- Timer of a walking toy. It pushes a sliding gear on the same ⌀2 fixed shaft into mesh, and lets a spring return it.
- Both gears are driven by one pinion: 10 teeth, module 0.5, 20 degrees, profile shift +0.3, 12.7 mm away. The sliding gear has 40 teeth and turns at 167 rpm, anticlockwise as seen from above, with the thrust boss at the bottom. One cycle should take about 15 s, some 9 s of it in mesh.
- Heights from the thrust boss on the frame: pinion teeth 2.4 to 12.8 mm. Between 0.4 and 2.4 mm another wheel's tips pass 2.35 mm from the shaft's axis.
- The sliding gear carries a ball-ended nub, ⌀2.4, at radius 6. Its tip must stand at 7.9 mm when pushed and 3.9 mm when released; it is in mesh within 1.8 mm of the pushed place.
- When released, the sliding gear's face is at 6.9 mm, with a recess ⌀16 and 1.1 mm deep round a ⌀4.3 hub.
- Spring force 0.6 to 1.4 N; greased.
- Yearly need: 300,000.

With 41 teeth this gear loses one turn in 41 on the sliding gear, which at 167 rpm is 15 s. No other timer is needed. A profile shift of -0.4 brings 41 teeth to the same 12.7 mm from the pinion.

The ramp is a track 1.6 mm wide at radius 6. It climbs 4 mm in 55 degrees, stays high for 185 and drops in 25. With the parts of both slopes that are within 1.8 mm of the top, the gears mesh for about 220 degrees, or 9 s. The track fits inside the sliding gear's recess when that gear drops.

The track starts from a 1 mm web sunk in the gear's face, which puts the nub's low point at 3.9 mm. The rear hub is only ⌀3.9, because the neighbouring wheel passes 2.35 mm from the axis.

It is moulded in acetal, teeth and ramp in one piece. The gate lies in a 0.6 mm recess in the hub's end, so that its stub cannot rub on the thrust boss.

The model, in build123d:

```python
"""Ramp gear. The sliding gear's nub climbs, rides high and drops as the angle rises.
The thrust boss, from which heights are counted, is at z = -14.4; z points up from it."""

import math
from build123d import *

DRAFT = 0.6
GEAR_BORE = 2.1


def toward(start, length, angle):
    return start[0] + length * math.cos(math.radians(angle)), start[1] + length * math.sin(math.radians(angle))


MODULE = 0.5
PRESSURE_ANGLE = 20
BACKLASH = 0.05
PINION_TEETH = 10
CROWN_TEETH = 30
WHEEL_TEETH = 40
RAMP_TEETH = 41
RAMP_SHIFT = -0.4
MIDDLE_WAY = -55
CROWN_WAY = 10
FACE = 2
HUB_D = 3.9
HUB_FROM = -14.4
GATE_SUNK, GATE_SECTOR = 0.6, 108  # a gate on a hub's end lies in a recess, so that its vestige stays off the thrust face
RAMP_X = -11.5
RAMP_WEB = 1
LIFT = 4
RAMP_R = 6
RAMP_WIDE = 1.6
RAMP_ROOM_D, RAMP_RECESS = 16, 1.1  # the ramp runs in a recess of the sliding gear
RAMP_UP, RAMP_HIGH, RAMP_DOWN, RAMP_TO_GO = 55, 185, 25, 50


def post(place, d, start, end, draft=DRAFT):
    """A round boss that tapers from start to end; a hole, if it is subtracted."""
    taper = abs(end - start) * math.tan(math.radians(draft))
    plane = Plane((*place, start), (1, 0, 0), (0, 0, 1 if end > start else -1))
    return Solid.make_cone(d / 2, d / 2 - taper, abs(end - start), plane) if draft else Solid.make_cylinder(d / 2, abs(end - start), plane)


def rib(corners, start, end, draft=DRAFT):
    """A wall with that outline at start, tapering toward end. Two corners give a rectangle."""
    if len(corners) == 2:
        (a, b), (c, d) = corners
        corners = [(a, b), (c, b), (c, d), (a, d)]
    return tapered(Wire.make_polygon(corners), start, end, draft)


def tapered(outline, start, end, draft=DRAFT):
    top = outline.offset_2d(-abs(end - start) * math.tan(math.radians(draft)), Kind.INTERSECTION) if draft else outline
    return Solid.make_loft([outline.moved(Pos(Z=start)), top.moved(Pos(Z=end))], ruled=True)


def toothed(count, shift, less=0):
    """Involute spur teeth, all round smaller by less; the first points along x."""
    pitch, angle = MODULE * count / 2, math.radians(PRESSURE_ANGLE)
    base, root, tip = pitch * math.cos(angle), pitch + MODULE * (shift - 1.25) - less, pitch + MODULE * (shift + (0.9 if count == PINION_TEETH else 1)) - less
    involute = lambda a: math.tan(a) - a
    thick = MODULE * (math.pi / 2 + 2 * shift * math.tan(angle)) - BACKLASH - 2.3 * less
    half = lambda r: math.degrees(thick / (2 * pitch) + involute(angle) - involute(math.acos(min(base / r, 1))))
    foot = max(base, root)
    edges = []
    for k in range(count):
        at = lambda r, side, k=k: toward((0, 0), r, 360 * k / count + side * half(r))
        edges += [Edge.make_three_point_arc(*(at(r, side) for r in (foot, (foot + tip) / 2, tip))) for side in (-1, 1)]
        edges += [Edge.make_line(at(tip, -1), at(tip, 1)), Edge.make_line(at(root, 1), at(root, -1, k + 1))]
        edges += [Edge.make_line(at(root, side), at(foot, side)) for side in (-1, 1) if foot > root]
    return Wire(edges)


def teeth(count, shift, start, end, draft=0):
    if not draft:
        return Solid.extrude(Face(toothed(count, shift)).moved(Pos(Z=start)), (0, 0, end - start))
    taper = (end - start) * math.tan(math.radians(draft))
    return Solid.make_loft([toothed(count, shift, taper * share).moved(Pos(Z=z)) for share, z in ((-0.25, start), (0.75, end))], ruled=True)


def meshed(way, teeth_here, teeth_there, turn_there):
    """How far a gear is turned to mesh with one that stands in direction way from it."""
    return way + 180 / teeth_here - (turn_there - way - 180) * teeth_there / teeth_here


CROWN_TURN = 180 / CROWN_TEETH
MIDDLE_TURN = meshed(CROWN_WAY, WHEEL_TEETH, PINION_TEETH, CROWN_TURN)
SLIDER_TURN = meshed(MIDDLE_WAY, WHEEL_TEETH, PINION_TEETH, MIDDLE_TURN)
RAMP_TURN = meshed(MIDDLE_WAY, RAMP_TEETH, PINION_TEETH, MIDDLE_TURN)


def gate_recess(face, way, turn=0):
    """A sector of a hub's end; way points into the gear."""
    return rib([(0, 0), *[toward((0, 0), 2 * HUB_D, turn + side * GATE_SECTOR / 2) for side in (-1, 1)]], face, face + way * GATE_SUNK, 5)


RAMP_FLOOR = RAMP_X + RAMP_WEB
RAMP_TOP = RAMP_FLOOR + LIFT

end = SLIDER_TURN - RAMP_TURN + RAMP_TO_GO
start = end - RAMP_HIGH

def slope(top, span):
    run = 2 * RAMP_R * math.sin(math.radians(abs(span) / 2))
    return Plane(Rot(Z=top + span / 2) * Pos(RAMP_R, 0, RAMP_FLOOR + LIFT / 2) * Rot(X=-math.copysign(math.degrees(math.atan2(LIFT, run)), span)))

def track(first, last):
    with BuildPart() as sector:
        with BuildSketch(Plane.XZ.rotated((0, 0, first))):
            with Locations((RAMP_R, RAMP_FLOOR + LIFT / 2)):
                Rectangle(RAMP_WIDE, LIFT)
        revolve(axis=Axis.Z, revolution_arc=last - first)
    return sector.part

ramps = [track(start - RAMP_UP - 10, start + 10).split(slope(start, -RAMP_UP), Keep.BOTTOM), track(start + 10, end - 10), track(end - 10, end + RAMP_DOWN + 10).split(slope(end, RAMP_DOWN), Keep.BOTTOM)]
with BuildPart() as part:
    add(teeth(RAMP_TEETH, RAMP_SHIFT, RAMP_X, RAMP_X + FACE))
    add(post((0, 0), RAMP_ROOM_D, RAMP_TOP, RAMP_FLOOR), mode=Mode.SUBTRACT)
    add(post((0, 0), HUB_D + 0.4, RAMP_FLOOR, RAMP_TOP - RAMP_RECESS))
    add(post((0, 0), HUB_D, RAMP_X, HUB_FROM, 0))
    add(ramps)
    add(post((0, 0), GEAR_BORE, HUB_FROM, RAMP_TOP, 0), mode=Mode.SUBTRACT)
    add(gate_recess(HUB_FROM, 1), mode=Mode.SUBTRACT)

result = part.part
```
